This bracket turns with the pan servo of a small camera head and carries the tilt servo. Datum: pan axis at the pan horn's face; x left, y rearward, z up, mm.

- Pan horn below: 22 across, collar 7.9 across and 1.5 high, four M2 holes on a 16.5 circle. The M2 heads are 1.6 high.
- Tilt servo: lies on its side, output to the right. The output axis runs along x and crosses the pan axis, as low as you can get it. Case 40.4 x 20, reaching from 10.1 ahead of that axis to 30.3 behind; ear holes 49.5 x 10, centred on the case. The ears' inner faces seat at x = −11, and the case runs on to x = 15.7.
- Opposite the output, an M3 pivot screw on the same axis clamps a nut and bearing against a face at x = 21.

Camera and payload put 0.12 N m on the tilt axis. One a rover, 200 a year, no press tools.

One piece has to tie together the horn, the servo's ears and the pivot. I cut it by laser from 2 mm 5052-H32 and bend up two ear tabs and one idle plate, with 2 mm inside radii. No press tool is needed.

The tilt axis sits 14 mm above the horn's face. Sheet and M2 heads take 3.6 mm and half the servo case 10 mm, which leaves 0.4 mm between them.

The ear tabs are 8 mm wide and stand 41 mm apart, so the 40.4 mm case slips between them with 0.3 mm a side. A tongue of the floor runs on between the tabs, because one of the horn's screws lies there. An 8.1 mm hole fits over the horn's collar and centres the bracket.

The idle plate's outer face is at x = 21. A clinch nut in a 4.2 mm hole takes the pivot screw, as nobody could hold a loose nut in the 3.3 mm behind the servo. A second pivot hole is placed for a servo turned the other way round. It is cut at only 3.2 mm, so for that use it must first be opened to 4.2 mm and given the clinch nut.

The part in build123d (millimetres):

```python
"""Servo bracket. On the pan horn's face, about the pan axis."""

from build123d import *

M2_HOLE = 2.4
M3_HOLE = 3.2
SERVO_L = 40.4
SERVO_AX = 10.1
SERVO_HX = 49.5
SERVO_HY = 10
SERVO_MID = SERVO_L / 2 - SERVO_AX  # from the output to the middle of the case
SERVO_HOLES = [(-SERVO_MID + s * SERVO_HX / 2, t * SERVO_HY / 2) for s in (-1, 1) for t in (-1, 1)]
SERVO_PLAY = 0.3
HORN_PCD = 16.5
SHEET_T, BEND_R = 2, 2
TILT_H = 14  # tilt axis above the servo bracket's underside
EAR_X, EAR_TAB_W, TAB_TOP = -11, 8, 10
IDLE_X, IDLE_L, IDLE_TOP = 21, 40, 8.5
TONGUE_W, TONGUE_L, CENTRE_HOLE = 16, 12.5, 8.1  # under the tilt servo
BASE_TAPER = (0, 10)  # where the bracket's floor narrows
CLINCH_SHANK = (4.2, 0.9)
CUT = Mode.SUBTRACT
BEND_OUT = BEND_R + SHEET_T
EAR_TAB_YS = [SERVO_MID + s * (SERVO_L / 2 + SERVO_PLAY + EAR_TAB_W / 2) for s in (-1, 1)]


def bend(plane, centre, quarter, width):
    """A right-angle bend about centre, in the quarter of the plane that the two signs name."""
    with BuildPart() as corner:
        with BuildSketch(plane):
            with Locations(centre):
                Circle(BEND_OUT)
                Circle(BEND_R, mode=CUT)
                Rectangle(2 * BEND_OUT, 2 * BEND_OUT, align=[Align.MIN if s > 0 else Align.MAX for s in quarter], mode=Mode.INTERSECT)
        extrude(amount=width / 2, both=True)
    return corner.part


def horn_pattern(centre=CENTRE_HOLE):
    """Holes for a round servo horn: its collar and four M2 screws."""
    with BuildSketch() as holes:
        Circle(centre / 2)
        with PolarLocations(HORN_PCD / 2, 4):
            Circle(M2_HOLE / 2)
    return holes.sketch


def bracket_floor():
    near, far, wide = EAR_X + BEND_OUT, IDLE_X - BEND_OUT, SERVO_L / 2 + SERVO_PLAY + EAR_TAB_W
    side = [(near + 1, wide - EAR_TAB_W), (near, wide - EAR_TAB_W), (near, wide), (BASE_TAPER[0], wide), (BASE_TAPER[1], IDLE_L / 2), (far, IDLE_L / 2)]
    with BuildSketch() as floor:
        Polygon(*[(x, SERVO_MID - y) for x, y in side], *[(x, SERVO_MID + y) for x, y in reversed(side)], align=None)
        RectangleRounded(2 * TONGUE_L, TONGUE_W, 5)
        add(horn_pattern(), mode=CUT)
    return floor.sketch


def ear_tab(y):
    """Seen along x, from the end of its bend up."""
    with BuildSketch() as tab:
        with Locations((y, BEND_OUT)):
            Rectangle(EAR_TAB_W, TILT_H + TAB_TOP - BEND_OUT, align=(Align.CENTER, Align.MIN))
        fillet(tab.vertices().group_by(Axis.Y)[-1], 3)
        with Locations(*[(-u, TILT_H + v) for u, v in SERVO_HOLES]):
            Circle(M3_HOLE / 2, mode=CUT)
    return tab.sketch


def idle_plate():
    with BuildSketch() as plate:
        with Locations((SERVO_MID, BEND_OUT)):
            Rectangle(IDLE_L, TILT_H + IDLE_TOP - BEND_OUT, align=(Align.CENTER, Align.MIN))
        fillet(plate.vertices().group_by(Axis.Y)[-1], 2)
        with Locations((0, TILT_H)):
            Circle(CLINCH_SHANK[0] / 2, mode=CUT)
        with Locations((2 * SERVO_MID, TILT_H)):  # a spare pivot hole, for a servo the other way round
            Circle(M3_HOLE / 2, mode=CUT)
    return plate.sketch


with BuildPart() as bracket:
    extrude(bracket_floor(), SHEET_T, dir=(0, 0, 1))
    for y in EAR_TAB_YS:
        add(bend(Plane.XZ.offset(-y), (EAR_X + BEND_OUT, BEND_OUT), (-1, -1), EAR_TAB_W))
        extrude(Plane.YZ.offset(EAR_X) * ear_tab(y), SHEET_T, dir=(1, 0, 0))
    add(bend(Plane.XZ.offset(-SERVO_MID), (IDLE_X - BEND_OUT, BEND_OUT), (1, -1), IDLE_L))
    extrude(Plane.YZ.offset(IDLE_X) * idle_plate(), SHEET_T, dir=(-1, 0, 0))

result = bracket.part
```
